A slot sensor has to see one fixed angle of a pulley that turns at up to 120 rpm. Design the piece that interrupts its light. The datum is the pulley's flat underside and its axis.

- Fastening points: two M2.5 threads in the underside, 17.5 mm out and 4 mm to each side.
- Sensor: slot 5 mm wide, its middle 28 mm from the axis, open upward. Its mouth is 3 mm below the underside and its floor 10 mm below. The sensor's body begins 21.3 mm from the axis.
- A locknut 25 mm across sits on the axis.
- A 1.5 mm plate is fitted round the piece later. Its window is 18 mm wide and ends 29.5 mm from the axis.
- Cleanroom air; no load but its own spin.
- 300 pieces a year.

Nothing loads this piece, so 1 mm stainless sheet is enough: laser cut, then folded once.

The foot is 16 mm wide, which leaves 1 mm on each side in the plate's window. It starts 13.5 mm from the axis, 1 mm clear of the locknut. Two screws in 2.9 mm holes keep it from turning.

From the foot a 5 mm wide tongue runs outward and folds down at 28 mm, the middle of the slot. The sheet then has 2 mm of air on each side, ample for a turning part. The blade ends 8 mm below the pulley: 5 mm inside the slot, and 2 mm above its floor. Its outer face stands 1 mm short of the window's end, so the plate can still be fitted afterwards.

CAD program (build123d, mm):

```python
"""Home flag."""

from build123d import *

UP = (0, 0, 1)
BOTH = (-1, 1)
CUT = Mode.SUBTRACT
CLEAR = {2: 2.4, 2.5: 2.9, 3: 3.4, 4: 4.5, 5: 5.5, 8: 9}
SHEET = 1
BEND_R = 1
SHEET_CORNER = 2
HOME_R = 28
FLAG_SCREWS = [(17.5, s * 4) for s in BOTH]
FLAG_HEEL, FLAG_FOOT, FLAG_W, FLAG_BLADE = 13.5, 8, 16, 5
FLAG_PATH = [(FLAG_HEEL, -SHEET / 2), (HOME_R, -SHEET / 2), (HOME_R, -8)]


def level(points, z, about=(0, 0)):
    """Plan points round a centre, at a height."""
    return [(about[0] + x, about[1] + y, z) for x, y in points]


def facing(point, way=UP):
    """A work plane that looks along way; on an upright face its y points up."""
    return Plane(origin=point, z_dir=way, x_dir=(1, 0, 0) if abs(way[2]) == 1 else (-way[1], way[0], 0))


def seats(points, way=UP):
    return [facing(point, way).location for point in points]


def slab(width, length, height, radius=0, at=(0, 0, 0), way=UP, mode=Mode.ADD):
    """A rectangle, extruded along way (against it if the height is negative)."""
    with BuildSketch(facing(at, way)) as outline:
        RectangleRounded(width, length, radius) if radius else Rectangle(width, length)
    extrude(outline.sketch, amount=height, dir=way, mode=mode)


def drill(points, way, diameter, depth):
    """Holes into a face that looks along way."""
    with Locations(*seats(points, way)):
        Cylinder(diameter / 2, depth, align=(Align.CENTER, Align.CENTER, Align.MAX), mode=CUT)


def folded(path, width, plane):
    """Sheet folded along a middle line, extruded to both sides of its plane."""
    with BuildSketch(plane) as section:
        with BuildLine():
            FilletPolyline(*path, radius=BEND_R + SHEET / 2)
        trace(line_width=SHEET)
    extrude(section.sketch, amount=width / 2, both=True)


with BuildPart() as flag:
    folded(FLAG_PATH, FLAG_BLADE, Plane.XZ)
    slab(FLAG_FOOT, FLAG_W, -SHEET, SHEET_CORNER, (FLAG_HEEL + FLAG_FOOT / 2, 0, 0))
    drill(level(FLAG_SCREWS, 0), UP, CLEAR[2.5], SHEET)

result = flag.part
```
